House the contacts of a 32 A, 380 V switch above its rocker. Datum: the rim of the rocker's well, on the middle pole; height toward the contacts.

- The well runs along y: arms 16.6 mm wide, swept ±16° out to radius 45.1, and a centre of radius 18.5. The rocker's top lies 6.5 mm below the rim and must not rise, nor may the two sprung pawls that slide in its arms, flush with its top.
- Five ways at x 13, 0, −13, −26 and −47. Copper strips, 10 mm wide and 2 thick, lie with undersides at 9.5. Terminal cages, 10 wide and 8 long, sit at y ±21.5; their screws reach 24.6 high. Wires enter from both ends.
- A lifter, 3 mm thick with three 10 mm wide forks, rises through the first three ways at y 0.
- A cap closes the top. Four 3.5 mm screws at (22.5, ±7) and (−36.5, ±14) run through to the plate below.

Each closed pole presses on its two strips with 15 N in all. Arcs occur inside.

Each way needs its own walls, since an arc in one must not reach the next. I mould the case in PA6-GF30 V0, which is stiff and flame-retardant beside hot copper. Channels 11 mm wide at 13 mm pitch leave 2 mm walls between the poles. The case stands 25 mm high, just above the terminal screws.

Cross ribs carry the strips under the contact points at y ±8 and again beside the cages, so the 15 N is taken directly below. The channels' ends are open in 7 mm mouths for the wires.

Guides round the lifter rise to the top of the strips and leave slots of 10.6 × 3.7 mm, which keep it upright.

Below, the floor widens into a roof over the well. Curved ribs reach 6.2 mm into it: they centre the case and leave the rocker 0.3 mm of play. Everything draws along the height.

The part in CadQuery (millimetres):

```python
"""Switch case. Here z = 0 is the channels' floor, 2 mm above the well's rim from which the brief measures."""

from math import cos, radians, sin, tan
import cadquery as cq

DRAFT = 1
FINE = 0.6
PLAY = 0.3
CLEAR = 3.9
BOSS = 7.5
SWING = 32
ROCKER_R = 18.1
ROCKER_W = 16.6
ROCKER_END = 44.3
ROCKER_H = 16.5
POLE_PITCH, CASE_L, CASE_H, CASE_WALL, EARTH_X = 13, 56, 23, 2, -47
STRIP_T = 2
STRIP_W = 10
STRIP_Y = 5
TIP_Y = 8
CAGE_L = 8
CAGE_FLOOR = 2.5
CAGE_Y = 21.5
CAGE_OPEN = 5
LIFTER_T = 3
LIFTER_BAR = 6
POLES = (POLE_PITCH, 0, -POLE_PITCH)
WAYS = (*POLES, -2 * POLE_PITCH, EARTH_X)  # L1, L2, L3, and N and PE, which are not switched
SPINE_X = (WAYS[-2] + EARTH_X) / 2
CASE_SCREWS = [(x, s * y) for x, y in ((22.5, 7), (SPINE_X, 14)) for s in (-1, 1)]
WELL_H = ROCKER_H + LIFTER_BAR + 0.5
STRIP_Z = CAGE_FLOOR + CAGE_OPEN
STRIP_TOP = STRIP_Z + STRIP_T


def level(z):
    return cq.Workplane("XY", origin=(0, 0, z))


def pegs(d, start, end, draft=DRAFT):
    """Round bosses or holes along z at the case screws: d across at start, drafted toward end."""
    length = abs(end - start)
    tip = d / 2 - length * tan(radians(draft))
    cone = cq.Solid.makeCone(d / 2, tip, length, cq.Vector(0, 0, start), cq.Vector(0, 0, end - start))
    return cq.Workplane("XY").pushPoints(CASE_SCREWS).eachpoint(cone)


def drafted(points, width, length, start, end, draft=FINE):
    """Rectangular blocks along z at the points: full size at start, drafted toward end."""
    return level(start).pushPoints(points).rect(width, length).extrude(end - start, taper=draft)


def well_side(y, grow=0):
    """Half the width, at y, of the room that the rocker's arms sweep"""
    swing = radians(SWING / 2)
    return (ROCKER_W / 2 + grow + abs(y) * sin(swing)) / cos(swing)


def well(start, height, grow=0):
    """The room that the rocker's arms sweep, whose straight sides stop them; the case's floor covers the round centre"""
    far = 1.2 * ROCKER_END
    waist, end = well_side(0, grow), well_side(far, grow)
    return (
        level(start)
        .polyline([(waist, 0), (end, far), (-end, far), (-waist, 0), (-end, -far), (end, -far)])
        .close()
        .extrude(height)
        .intersect(level(start).circle(ROCKER_END + 0.8 + grow).extrude(height))
        .edges("|Z")
        .filter(lambda e: abs(e.Center().y) > ROCKER_R)
        .fillet(4 + grow)
    )


ways, channel, seat = [(x, 0) for x in WAYS], POLE_PITCH - CASE_WALL, CAGE_Y - CAGE_L / 2 - 1.3

outline = cq.Sketch().rect(WAYS[0] - EARTH_X + POLE_PITCH + 2.6, CASE_L).vertices().fillet(2)
case = (
    cq.Workplane("XY", origin=((WAYS[0] + EARTH_X) / 2, 0, -CASE_WALL))
    .placeSketch(outline)
    .extrude(CASE_H + CASE_WALL, taper=FINE)
    .union(pegs(BOSS, -CASE_WALL, CASE_H, FINE))
)

# roof of the rocker's well
case = case.union(well(-CASE_WALL, CASE_WALL, 1.7))

# ribs that centre the case in the well and keep rocker and pawls down
rib_h = WELL_H - ROCKER_H - PLAY
slope = rib_h * tan(radians(DRAFT))
ring = (
    cq.Workplane("XZ")
    .polyline([
        (24, -CASE_WALL),
        (26, -CASE_WALL),
        (26 - slope, -CASE_WALL - rib_h),
        (24 + slope, -CASE_WALL - rib_h),
    ])
    .close()
    .revolve(360, (0, 0, 0), (0, 1, 0))
)
rib = (
    level(-CASE_WALL)
    .polyline([(well_side(10), 10), (well_side(30), 30), (-well_side(30), 30), (-well_side(10), 10)])
    .close()
    .extrude(-rib_h, taper=DRAFT)
    .intersect(ring)
)
case = case.union(rib).union(rib.mirror("XZ"))

# channels, and the coring between neutral and earth
case = case.cut(drafted(ways, channel, CASE_L - 2 * CASE_WALL, CASE_H, 0))
coring = drafted([(SPINE_X, 0)], 5.6, CASE_L - 2 * CASE_WALL, CASE_H, 0)
case = case.cut(coring.cut(pegs(BOSS, CASE_H, 0, -FINE)))

# wire mouths
mouths = [(x, s * CASE_L / 2) for x in WAYS for s in (-1, 1)]
case = case.cut(drafted(mouths, 7, 6, CASE_H, CAGE_FLOOR - 0.5))

# seats of the strips
seats = [(x, y) for x in WAYS for y in (-seat, -TIP_Y, TIP_Y, seat)]
case = case.union(drafted(seats, channel + 1, 2, 0, STRIP_Z))

# guides of the lifter
guides = [(0, s * (STRIP_Y + 1.3) / 2) for s in (-1, 1)]
case = case.union(drafted(guides, 3 * POLE_PITCH, 3.4, 0, STRIP_TOP))
case = case.cut(drafted([(x, 0) for x in POLES], STRIP_W + 0.6, LIFTER_T + 0.7, STRIP_TOP, -CASE_WALL))

case = case.cut(pegs(CLEAR + 0.4, CASE_H, -CASE_WALL, FINE))

result = case
```
